At each end of a servo motor's stator stack, wire must turn round nine teeth, 4.2 mm wide and the first at 90°, without touching iron; one design serves both ends, 16,000 a year. Measured from the stack's face and the motor's axis, the stack has a 27 mm bore, 1.7 mm holes at 21.8 mm radius at 90°, 210° and 330°, and slots from 14.5 to 21.4 mm radius with 2 mm mouths, whose 0.5 mm liners stand out 2.4 mm. Each tooth gets 58 turns of 0.4 mm wire from a 1.5 mm needle that passes through the mouths. At the rear, a ring 45.2 mm across rests 7.5 mm from the stack, with three lugs 3 mm wide and 1.5 mm deep at 30°, 150° and 270°; the room round it is 46.4 mm across, and the winding runs at about 133 °C.

The piece guides wire as well as insulating, so it needs a shaped back over each tooth. That calls for moulding, and PPS-GF40 stays stiff at 133 °C and fills thin walls.

A base 2.5 mm thick covers the liners' 2.4 mm overhang. Over each tooth rises a round back of 2.58 mm radius, which matches half the tooth plus the liner, so the wire bends without a corner.

A fence 1.2 mm thick keeps turns out of the bore. It spans 26° of each 40° pitch, which leaves the needle more than 3 mm. An outer wall, 5 mm high like the fence, brings the total to the ring's 7.5 mm, and three notches in it take the lugs with 0.2 mm of play.

Three 1.4 mm pegs locate it on the stack. The 45.8 mm outside clears the room by 0.3 mm a side. Hollows under the backs keep the sections even.

The part in FreeCAD (millimetres):

```python
"""End insulator."""

import math
import FreeCAD as App
import Part
from FreeCAD import Vector

SLOTS = 9
STATOR_BORE = 27
TOOTH_W, SLOT_MOUTH, SLOT_TOP, SLOT_FLOOR, SLOT_R = 4.2, 2, 14.5, 21.4, 1
HALF_PITCH = math.radians(180 / SLOTS)
PEG_D = 1.4
PEG_L = 2
PEG_R = 21.8
LINER_T = 0.5
LINER_PLAY = 0.1
INSULATOR_T, INSULATOR_H, INSULATOR_ID, INSULATOR_OD = 2.5, 5, 27.4, 45.8
INSULATOR_WALL, INSULATOR_FENCE = 21.95, 14.9  # radii of the walls that hold the turns in
COIL_MID = 17
LINK_LUG, LINK_LUG_PLAY = (3, 1.5), 0.2  # wide, deep
ORIGIN, Z_AXIS = Vector(0, 0, 0), Vector(0, 0, 1)


def polar(r, degrees):
    return r * math.cos(math.radians(degrees)), r * math.sin(math.radians(degrees))


def around(shape, angles):
    """Copies of a shape, turned about z to each angle."""
    return [shape.rotated(ORIGIN, Z_AXIS, a) for a in angles]


def section(corners):
    """Half the section of a round feature, as (r, z)."""
    points = [Vector(r, 0, z) for r, z in corners]
    return Part.Face(Part.makePolygon(points + points[:1]))


def mirrored(half):
    """An outline that is symmetric about x, from its half above x."""
    return [*half, *[(x, -y) for x, y in half[::-1]]]


TEETH = [90 + k * 360 / SLOTS for k in range(SLOTS)]
SLOT_ANGLES = [a + 180 / SLOTS for a in TEETH]
PEGS = [polar(PEG_R, a) for a in TEETH[::3]]
LINK_LUGS = SLOT_ANGLES[1::3]


def slot_half_width(r, lining=0):
    """Half the width of a slot, r along its middle line."""
    return r * math.tan(HALF_PITCH) - (TOOTH_W / 2 + lining) / math.cos(HALF_PITCH)


def slot(height, lining=0):
    """A slot along +x, with its mouth into the bore."""
    top, floor, radius = SLOT_TOP + lining, SLOT_FLOOR - lining, SLOT_R - lining
    corners = mirrored([
        (STATOR_BORE / 2 - 1, SLOT_MOUTH / 2),
        (top, SLOT_MOUTH / 2),
        (top, slot_half_width(top, lining)),
        (floor, slot_half_width(floor, lining)),
    ])
    points = [Vector(x, y, 0) for x, y in corners]
    body = Part.Face(Part.makePolygon(points + points[:1])).extrude(Vector(0, 0, height))
    # the upright edges outside the mouth
    edges = [
        e for e in body.Edges
        if abs(e.CenterOfMass.z - height / 2) < 1e-4 and abs(e.CenterOfMass.y) > SLOT_MOUTH / 2 + 0.1
    ]
    return body.makeFillet(radius, edges)


COIL_IN = TOOTH_W / 2 + LINER_T


def tooth_cap():
    """The round back over a tooth's end, with the fence that keeps the turns out of the bore."""
    inner = INSULATOR_ID / 2
    fence = section([(inner, 0), (INSULATOR_FENCE, 0), (INSULATOR_FENCE - 0.05, INSULATOR_H), (inner + 0.05, INSULATOR_H)])
    fence = fence.rotated(ORIGIN, Z_AXIS, -13).revolve(ORIGIN, Z_AXIS, 26)
    x, r = inner + 0.3, COIL_IN - 0.02
    arc = Part.Arc(Vector(x, r, 0), Vector(x, 0, r), Vector(x, -r, 0)).toShape()
    base = Part.LineSegment(Vector(x, -r, 0), Vector(x, r, 0)).toShape()
    back = Part.Face(Part.Wire([arc, base])).extrude(Vector(INSULATOR_WALL - inner, 0, 0))
    return fence.fuse(back).removeSplitter()


def core():
    """The pocket under the back of a tooth along +x."""
    r = TOOTH_W / 4
    half = (TOOTH_W + 0.8) / 2
    x1, x2 = COIL_MID - half + r, COIL_MID + half - r
    wire = Part.Wire([
        Part.LineSegment(Vector(x1, -r, 0), Vector(x2, -r, 0)).toShape(),
        Part.Arc(Vector(x2, -r, 0), Vector(x2 + r, 0, 0), Vector(x2, r, 0)).toShape(),
        Part.LineSegment(Vector(x2, r, 0), Vector(x1, r, 0)).toShape(),
        Part.Arc(Vector(x1, r, 0), Vector(x1 - r, 0, 0), Vector(x1, -r, 0)).toShape(),
    ])
    return Part.Face(wire).extrude(Vector(0, 0, INSULATOR_T))


inner, outer, top = INSULATOR_WALL, INSULATOR_OD / 2, INSULATOR_T + INSULATOR_H

insulator = Part.makeCylinder(outer, INSULATOR_T).cut(Part.makeCylinder(INSULATOR_ID / 2, INSULATOR_T))
insulator = insulator.cut(around(slot(INSULATOR_T, -LINER_PLAY), SLOT_ANGLES))

wall = section([(inner, INSULATOR_T), (outer, INSULATOR_T), (outer - 0.05, top), (inner + 0.05, top)])
insulator = insulator.fuse(wall.revolve(ORIGIN, Z_AXIS, 360)).removeSplitter()

# notches that centre and clock the link ring
width, depth = LINK_LUG[0] + LINK_LUG_PLAY, LINK_LUG[1] + LINK_LUG_PLAY
notch = Part.makeBox(4, width, depth, Vector(outer - 2, -width / 2, top - depth))
insulator = insulator.cut(around(notch, LINK_LUGS))

cap = tooth_cap().translated(Vector(0, 0, INSULATOR_T))
insulator = insulator.fuse(around(cap, TEETH)).removeSplitter()

# cored under each tooth's back
insulator = insulator.cut(around(core(), TEETH))

pegs = [Part.makeCylinder(PEG_D / 2, PEG_L, Vector(x, y, -PEG_L)) for x, y in PEGS]
insulator = insulator.fuse(pegs).removeSplitter()

result = insulator
Part.show(result)
```
